This arm carries one motor of a camera drone. Turned over in its seat, it must put the motor in a second position, 26° round from the first. One design serves all four corners: 2,000 a year.

Datum: the outer of two M3 screws that clamp the root between flat plates, 6 mm apart. The inner screw is 13.7 mm away. The root slides into a pocket 14.06 mm wide, centred on the line through both screws, with its end wall 11.53 mm behind the inner screw. The screws must also locate the arm.

The motor axis is 77.5 mm from the datum. The motor is up to 30 mm across, has four M3 screws on a 16 mm circle and a shaft clip of 7 mm, and may sit on either face. Protect it from a head-on wall.

Loads at the motor: 15 N of thrust, and 100 N in a crash. Low mass matters. The shop routes sheet, without carbon or glass fibre.

Turning a piece over mirrors it about its screw line, so a motor set 13° off that line moves by 26°. The root must then be symmetric about the line: it is 14 mm wide and ends square, 11.5 mm behind the inner screw.

I rout it from 6 mm phenolic laminate, with the fibres running to the motor. At the outer screw, 10.8 mm of width remains beside the 3.05 mm dowel hole, so thrust gives 15 × 77.5 / 65 = 18 MPa. A 100 N knock gives about 120 MPa, within the laminate's range of 100 to 150, so crash strength has no margin and must be tested.

Bending falls toward the motor, and the shank narrows to 10.8 mm. Two prongs end 22 mm from the motor axis and reach 1 to 2 mm ahead of the motor, so a flat wall meets them before the motor. The clip hole is 7.2 mm. Both faces are chamfered, since either may be on top.

The part in FreeCAD (millimetres):

```python
"""Arm. Origin at the outer screw, midway between the faces; x, and the fibres, run to the motor."""

import math
import FreeCAD as App
import Part
from FreeCAD import Vector

ARM_T = 6
EDGE_CHAMFER = 0.4
HOLE_CHAMFER = 0.3  # on every hole, at both faces
M3_HOLE = 3.2
FITTED_HOLE = 3.05  # for the two root screws, which act as dowels: reamed in the root and in both plates that clamp it
CRANK = 13  # of the shank, from the screw line: turning the arm over swings the motor by twice this
SCREW_PITCH = 13.7
ARM_REACH = 77.5  # outer screw to motor axis
ROOT_W = 14
ROOT_END = 11.5  # behind the inner screw; the root is symmetric about the screw line, so it seats either way up
ROOT_R = 2
HEEL = (13, 20)  # where the convex flank leaves the root, from the inner screw, and its radius
THROAT = (25.5, 135)  # the same for the concave flank
FORK_SKEW = 1.5  # of the fork, from the shank
FORK = [(-17.5, 5.5, 45), (-5.8, 11, 4), (-0.5, 9.4, 6), (4.8, 11.1, 13), (23, 22.8, 2.9)]  # neck, shoulder, waist, flank and prong, about the motor axis
FORK_CROTCH = (8.7, 0, 5.5)
MOTOR_PCD = 16  # standard 16 x 16 seat of 22xx to 24xx motors: four round holes for M3
MOTOR_CLIP_D = 7.2  # clears the motor shaft and its clip


def turned(corners, angle, at=(0, 0)):
    """Points or corners, turned about the origin and moved to at."""
    c, s = math.cos(math.radians(angle)), math.sin(math.radians(angle))
    return [(at[0] + x * c - y * s, at[1] + x * s + y * c, *rest) for x, y, *rest in corners]


def both_ends(corners):
    """Corners ahead of the x axis, followed by their mirror images behind it."""
    return [*corners, *((x, -y, *rest) for x, y, *rest in reversed(corners) if y)]


def rounded(corners):
    """The face inside a ring of rounded corners."""
    points = [Vector(x, y, 0) for x, y, r in corners]
    arcs = []
    for i, corner in enumerate(points):
        r = corners[i][2]
        back = (points[i - 1] - corner).normalize()
        ahead = (points[(i + 1) % len(points)] - corner).normalize()
        half_angle = back.getAngle(ahead) / 2
        setback = r / math.tan(half_angle)
        middle = (back + ahead).normalize() * (r / math.sin(half_angle) - r)
        arcs.append((corner + back * setback, corner + middle, corner + ahead * setback))
    edges = []
    for i, arc in enumerate(arcs):
        edges.append(Part.Arc(*arc).toShape())
        edges.append(Part.LineSegment(arc[2], arcs[(i + 1) % len(arcs)][0]).toShape())
    return Part.Face(Part.Wire(edges))


def outline_edges(piece):
    """The edges of the outline, on both faces of a flat piece."""
    return [e for e in piece.Edges if len(e.Vertexes) == 2 and abs(e.CenterOfMass.z) > ARM_T / 2 - 0.01]


def hole_edges(piece):
    return [e for e in piece.Edges if len(e.Vertexes) == 1]


def hole(at, diameter):
    return Part.makeCylinder(diameter / 2, ARM_T + 2, Vector(at[0], at[1], -ARM_T / 2 - 1))


inner = turned([(-SCREW_PITCH, 0)], -CRANK)[0]
half = ROOT_W / 2
root = [(HEEL[0], -half, HEEL[1]), (-ROOT_END, -half, ROOT_R), (-ROOT_END, half, ROOT_R), (THROAT[0], half, THROAT[1])]
motor = (ARM_REACH, 0)

outline = rounded(turned(root, -CRANK, inner) + turned(both_ends([*FORK, FORK_CROTCH]), FORK_SKEW, motor))
arm = outline.translated(Vector(0, 0, -ARM_T / 2)).extrude(Vector(0, 0, ARM_T))

holes = [hole(inner, FITTED_HOLE), hole((0, 0), FITTED_HOLE), hole(motor, MOTOR_CLIP_D)]
for i in range(4):
    at = turned([(MOTOR_PCD / 2, 0)], 45 + FORK_SKEW + 90 * i, motor)[0]
    holes.append(hole(at, M3_HOLE))
arm = arm.cut(holes)

arm = arm.makeChamfer(EDGE_CHAMFER, outline_edges(arm))
arm = arm.makeChamfer(HOLE_CHAMFER, hole_edges(arm))

result = arm
Part.show(result)
```
